On the left side of a soccer robot, one part must carry the controls and the power gear and tie the deck to the shelf above.

Datum: deck top and the shelf tab's outer face, at mid-length; x forward, y outward, z up.
- Deck: M4 threads at x = ±30, y = 18.
- Shelf tab: M4 nuts at x = ±30, z = 107.
- Control board, 120 x 60 mm, facing outward, centred at z = 96: M3 spacers at x = ±55, 25 mm above and below centre.
- Relay: M4 at x = 42, z = 54. Fuse block: M4 at x = -62 and 10, z = 31.
- Stop button (22 mm, head 40 mm, body 44 mm deep), toggle switch (12 mm) and lamp (10 mm), all worked from above.
- A power plug stands at x = -75 and beyond; the deck's edge is at y = 99.
- Inboard, a plastic hood over a 300 V board reaches out to y = -4 and up to z = 83; the ears at its foot begin at x = ±69.5 and reach y = 8.5.
- A slap of 200 N on the stop button.
- Six a year.

Board and power gear want an upright wall; the controls want a level surface. One 3 mm sheet of 5052-H32, laser-cut and folded twice, gives both.

The wall is 136 mm wide, which holds the 120 mm board and stays 7 mm short of the power plug. A 26 mm foot folds outward onto the deck, so its screws go in from above, before relay and fuse block are fitted. The top folds outward as well, into a ledge 180 mm above the deck that reaches y = 56.

The controls sit in a row at y = 32. The stop button's body ends 10 mm above the board. A 200 N slap acts about 30 mm from the wall: 6 N m / (136 x 3² / 6) = 29 MPa at the fold.

The spacers' M3 holes are tapped straight into the sheet. Relay and fuse block use M4 clinch nuts, except at x = -62. The fuse block's hole there sits only 6 mm from the wall's edge, where an M4 clinch nut needs about 7 mm, so pressing one in would bulge the edge. This hole is drilled 3.3 mm and tapped M4 instead, without a nut; the 3 mm sheet gives it four turns of thread.

The model, in CadQuery:

```python
"""Panel. The origin is the robot's centre on the floor; the brief's datum lies at y = 127, z = 100."""

import cadquery as cq

DECK_Z = 100
BOARD_EDGE = 5
SHELF_Z = 192
SHELF_R = 3
PANEL_SCREW_X, PANEL_SCREW_Z = 30, SHELF_Z + 15
PANEL_Y, PANEL_W, PANEL_T, PANEL_TOP, PANEL_FOOT, PANEL_LEDGE = 127, 136, 3, 280, 26, 56
CONTROL_BOARD = (120, 60)
CONTROL_BOARD_Z = 196
STOP_X, SWITCH_X, NEON_X, STOP_Y, RELAY_X, FUSE_X, RELAY_Z = -12, -50, 30, 32, 42, -26, 131
RELAY_EAR = 23
FUSE_EAR = 36
CLEAR = {3: 3.4, 4: 4.5, 5: 5.5, 6: 6.6}
CLINCH = {3: (4.2, 6.3, 1.5), 4: (5.4, 7.9, 2), 5: (6.4, 8.7, 2)}  # hole, diameter, height

SIDES = (-1, 1)  # right, left


def corners(x, y):
    return [(-x, -y), (x, -y), (x, y), (-x, y)]


def board_holes(size):
    return corners(size[0] / 2 - BOARD_EDGE, size[1] / 2 - BOARD_EDGE)


wall = PANEL_Y + PANEL_T
panel = (
    cq.Workplane("YZ")
    .polyline([
        (PANEL_Y, DECK_Z),
        (PANEL_Y + PANEL_FOOT, DECK_Z),
        (PANEL_Y + PANEL_FOOT, DECK_Z + PANEL_T),
        (wall, DECK_Z + PANEL_T),
        (wall, PANEL_TOP - PANEL_T),
        (PANEL_Y + PANEL_LEDGE, PANEL_TOP - PANEL_T),
        (PANEL_Y + PANEL_LEDGE, PANEL_TOP),
        (PANEL_Y, PANEL_TOP),
    ])
    .close()
    .extrude(PANEL_W / 2, both=True)
    .edges("|X").edges(">>Y[1]").fillet(SHELF_R)
    .edges("|X").edges("<Y").fillet(SHELF_R + PANEL_T)
)

# foot
panel = (
    panel.copyWorkplane(cq.Workplane("XY", origin=(0, 0, DECK_Z + PANEL_T)))
    .pushPoints([(s * PANEL_SCREW_X, PANEL_Y + PANEL_FOOT - 8) for s in SIDES])
    .hole(CLEAR[4], PANEL_T)
)

# wall: shelf screws, control board, relay and fuse
panel = (
    panel.copyWorkplane(cq.Workplane("XZ", origin=(0, PANEL_Y, 0)))
    .pushPoints([(s * PANEL_SCREW_X, PANEL_SCREW_Z) for s in SIDES])
    .hole(CLEAR[4], PANEL_T)
    .pushPoints([(x, CONTROL_BOARD_Z + y) for x, y in board_holes(CONTROL_BOARD)])
    .hole(3, PANEL_T)
    .pushPoints([(RELAY_X, RELAY_Z + RELAY_EAR), (FUSE_X + FUSE_EAR, RELAY_Z)])
    .hole(CLINCH[4][0], PANEL_T)
    .pushPoints([(FUSE_X - FUSE_EAR, RELAY_Z)])  # the rear one is too near the wall's edge for a clinch nut
    .hole(4, PANEL_T)
)

# ledge
panel = (
    panel.copyWorkplane(cq.Workplane("XY", origin=(0, 0, PANEL_TOP)))
    .pushPoints([(STOP_X, PANEL_Y + STOP_Y)])
    .hole(22.3, PANEL_T)  # IEC 60947-5-1 cut-out
    .pushPoints([(SWITCH_X, PANEL_Y + STOP_Y)])
    .hole(12.3, PANEL_T)
    .pushPoints([(NEON_X, PANEL_Y + STOP_Y)])
    .hole(10.3, PANEL_T)
)

result = panel
```
